Two of these turn a thread-cutting tool by hand, one on each side, so we need 40,000 a year. Take the face of the boss it screws into as the datum; that face is 30 mm from the tool's axis.

The socket has an 8.3 mm bored mouth, 6 mm deep, countersunk to 8.7 mm at the face. Behind it is an M8 × 1 thread down to 15 mm. The handle must seat on the face, which is flat to 11.5 mm across.

The hand pushes sideways with up to 125 N, centred about 70 mm from the face, and reverses often. Palms will be oily. The tool's tray leaves 105 mm beyond the face.

Bending at the boss face decides the root: 125 N × 70 mm = 8.75 N m. A thread cut right up to the shoulder would have a core of only 6.8 mm and about 290 MPa. I leave the first 4.5 mm plain at 8.28 mm, a close fit in the mouth, which gives 157 MPa there, and about 195 at the first thread, if the moment falls evenly along the stub. A 0.2 mm fillet softens the corner, and the countersink clears it. M8 × 1 thread follows to 14 mm.

The part is turned from drawn C45 bar and chrome plated except on the stub. The bar's own 10 mm is the shank and leaves a shoulder ring from 8.7 to 10 mm, about 19 mm², to seat on.

The handle stands 89 mm out and ends in a 2.5 mm dome. A diamond knurl 0.35 mm deep runs from 49 to 86.5 mm, round the point where the hand pushes, and holds an oily palm.

CAD program (CadQuery, mm):

```python
"""Handle. Along z, with the shoulder at z = 0 and the stub below it."""

from math import atan, cos, pi, sin
import cadquery as cq

LENGTH = 238
BOSS_END = 30
HANDLE_D, DOME_H = 10, 2.5
KNURL_L, KNURL_DEPTH, KNURL_TEETH, KNURL_ROWS = 37.5, 0.35, 20, 29  # diamond knurl
HANDLE_L = LENGTH / 2 - BOSS_END
STUB_D, STUB_PITCH, STUB_L, STUB_LEAD = 8, 1, 14, 0.7  # M8 x 1
SOCKET_MOUTH_D, SOCKET_MOUTH_L = 8.3, 6  # bored H7, clear of the tap
SPIGOT_D, SPIGOT_L, SPIGOT_FILLET = SOCKET_MOUTH_D - 0.02, SOCKET_MOUTH_L - 1.5 * STUB_PITCH, 0.2  # the stub's plain root takes the bending

root, start, row = HANDLE_D / 2 - KNURL_DEPTH, HANDLE_L - DOME_H - KNURL_L, KNURL_L / (KNURL_ROWS + 1)
helix = atan(pi * root / KNURL_TEETH / row)
dome_r = ((HANDLE_D / 2) ** 2 + DOME_H**2) / (2 * DOME_H)


def ridge(hand):
    """A straight 45 degree ridge along the helix, its crest on the handle's diameter."""
    half, height = 1.9 * row * sin(helix) / 2, KNURL_DEPTH + 0.1
    plane = cq.Plane(
        origin=(HANDLE_D / 2, 0, 0),
        xDir=(0, -cos(helix), hand * sin(helix)),
        normal=(0, hand * sin(helix), cos(helix)),
    )
    return (
        cq.Workplane(plane)
        .polyline([(-half, -height), (half, -height), (half - height, 0), (height - half, 0)])
        .close()
        .extrude(2 * row, both=True)
    )


diamond = ridge(1).intersect(ridge(-1)).val()  # where a left-hand and a right-hand ridge cross

handle = (
    cq.Workplane("XZ")
    .moveTo(0, HANDLE_L)
    .radiusArc((HANDLE_D / 2, HANDLE_L - DOME_H), dome_r)
    # root diameter of the knurl
    .lineTo(root, start + KNURL_L)
    .lineTo(root, start)
    .lineTo(HANDLE_D / 2, start)
    .lineTo(HANDLE_D / 2, 0)
    # spigot and thread
    .lineTo(SPIGOT_D / 2 + SPIGOT_FILLET, 0)
    .radiusArc((SPIGOT_D / 2, -SPIGOT_FILLET), -SPIGOT_FILLET)
    .lineTo(SPIGOT_D / 2, -SPIGOT_L)
    .lineTo(STUB_D / 2, -SPIGOT_L)
    .lineTo(STUB_D / 2, STUB_LEAD - STUB_L)
    .lineTo(STUB_D / 2 - STUB_LEAD, -STUB_L)
    .lineTo(0, -STUB_L)
    .close()
    .revolve(360, (0, 0, 0), (0, 1, 0))
)

# diamond knurl: staggered rows on the root diameter
diamonds = [
    diamond.moved(cq.Location((0, 0, start + k * row), (0, 0, 1), (k + 2 * tooth) * 180 / KNURL_TEETH))
    for k in range(1, KNURL_ROWS + 1)
    for tooth in range(KNURL_TEETH)
]

result = cq.Workplane(obj=handle.val().fuse(*diamonds))
```
